One air tube comes up inside a robot's forearm and has to feed four push-in elbows on top. Design the block between them; 20 a year.

Datum: the seat on the forearm's top, z = 0, with x = y = 0 at the first elbow. The elbows stand in a row at x = 0, 24, 48 and 72, each with an M5 thread 4 mm long. The tube's M5 fitting enters from below at x = 36.

The forearm wall has an opening from x = −9 to 89 and y = −10 to 10, its corners rounded to 4 mm. Round it is a flat recess from y = −20 to 12, starting at x = −12, its corners rounded to 8 mm, with M3 threads at (12, −14.5) and (60, −14.5). Stay within 20 mm below the seat, as cables move there.

Pressure is 5 bar and flow 12 l/min. It must not leak, and should look like part of the arm.

One straight gallery can serve all five ports, so the block is milled from 6061-T6 and cross-drilled in a jig. Printing would leave the threads and sealing faces to be machined anyway.

The 9 mm gallery is drilled from one end, 8 mm below the seat, and shut by an M10 × 1 taper plug. At 5 bar the plug carries 0.5 × 78.5 = 39 N, and, past the rounded end corners, at least 4 mm of wall stands round it. Four M5 ports meet the gallery from above and one from below. At 12 l/min the wide bore costs almost no pressure.

The body is 96 × 18 mm and reaches 18 mm down, which leaves 1 mm all round in the opening. A 3 mm flange rests in the recess, covers the opening and takes two M3 screws. It reaches furthest on the screws' side. The block is painted like the arm, with its ports masked so that the fittings seal on metal.

CAD program (FreeCAD, mm):

```python
"""Air manifold, in the forearm's coordinates: the brief's datum lies at x = 152, y = -14, z = 48."""

import FreeCAD as App
import Part
from FreeCAD import Vector

CLEARANCE = {3: 3.4}
WAYS = {"+X": Vector(1, 0, 0), "+Z": Vector(0, 0, 1), "-Z": Vector(0, 0, -1)}


def grid(us, vs):
    return [(u, v) for u in us for v in vs]


def both(size, middle=0):
    return middle - size, middle + size


def prism(start, end, u0, u1, v0, v1, r):
    """A block from z = start to end, with its upright edges rounded."""
    block = Part.makeBox(u1 - u0, v1 - v0, end - start, Vector(u0, v0, start))
    upright = [e for e in block.Edges if e.BoundBox.XLength < 0.01 and e.BoundBox.YLength < 0.01]
    return block.makeFillet(r, upright)


def hole(way, mouth, d, depth):
    """A cylinder to cut, from the mouth of the hole inwards."""
    return Part.makeCylinder(d / 2, depth, mouth, WAYS[way] * -1)


FITTINGS_Y, MANIFOLD_X, MANIFOLD_W = -14, (144, 240), 18
FITTINGS = grid((152, 176, 200, 224), (FITTINGS_Y,))
MANIFOLD, MANIFOLD_SCREWS = (*MANIFOLD_X, *both(MANIFOLD_W / 2, FITTINGS_Y), 3), grid((164, 212), (-28.5,))
FOREARM_TOP = 48
MANIFOLD_LOW, MANIFOLD_TOP, GALLERY_Z, GALLERY_D, GALLERY_PLUG_D, GALLERY_PLUG_L = 30, FOREARM_TOP + 3, 40, 9, 10, 8
MANIFOLD_FLANGE = (MANIFOLD_X[0] - 3, MANIFOLD_X[1] + 4, -33.5, -2.5, 7.5)
GALLERY_MOUTH = Vector(MANIFOLD_X[1], FITTINGS_Y, GALLERY_Z)
GALLERY_DEPTH = MANIFOLD_X[1] - FITTINGS[0][0] + 3
GALLERY = hole("+X", GALLERY_MOUTH, GALLERY_D, GALLERY_DEPTH)
# the drill's point
GALLERY_POINT = Part.makeCone(GALLERY_D / 2, 0, 0.3 * GALLERY_D, GALLERY_MOUTH - Vector(GALLERY_DEPTH, 0, 0), Vector(-1, 0, 0))
GALLERY_THREAD = hole("+X", GALLERY_MOUTH, GALLERY_PLUG_D, GALLERY_PLUG_L + 3)  # M10x1
MANIFOLD_HOLES = [hole("+Z", Vector(x, y, MANIFOLD_TOP), CLEARANCE[3], MANIFOLD_TOP - FOREARM_TOP) for x, y in MANIFOLD_SCREWS]
MANIFOLD_HOLES += [hole("+Z", Vector(x, y, MANIFOLD_TOP), 5, MANIFOLD_TOP - GALLERY_Z - 3) for x, y in FITTINGS]
MANIFOLD_HOLES.append(hole("-Z", Vector((FITTINGS[0][0] + FITTINGS[-1][0]) / 2, FITTINGS_Y, MANIFOLD_LOW), 5, GALLERY_Z - MANIFOLD_LOW - 3))

manifold = prism(MANIFOLD_LOW, FOREARM_TOP, *MANIFOLD)
manifold = manifold.fuse(prism(FOREARM_TOP, MANIFOLD_TOP, *MANIFOLD_FLANGE)).removeSplitter()
for tool in [GALLERY, GALLERY_POINT, GALLERY_THREAD, *MANIFOLD_HOLES]:
    manifold = manifold.cut(tool)

result = manifold.removeSplitter()
Part.show(result)
```
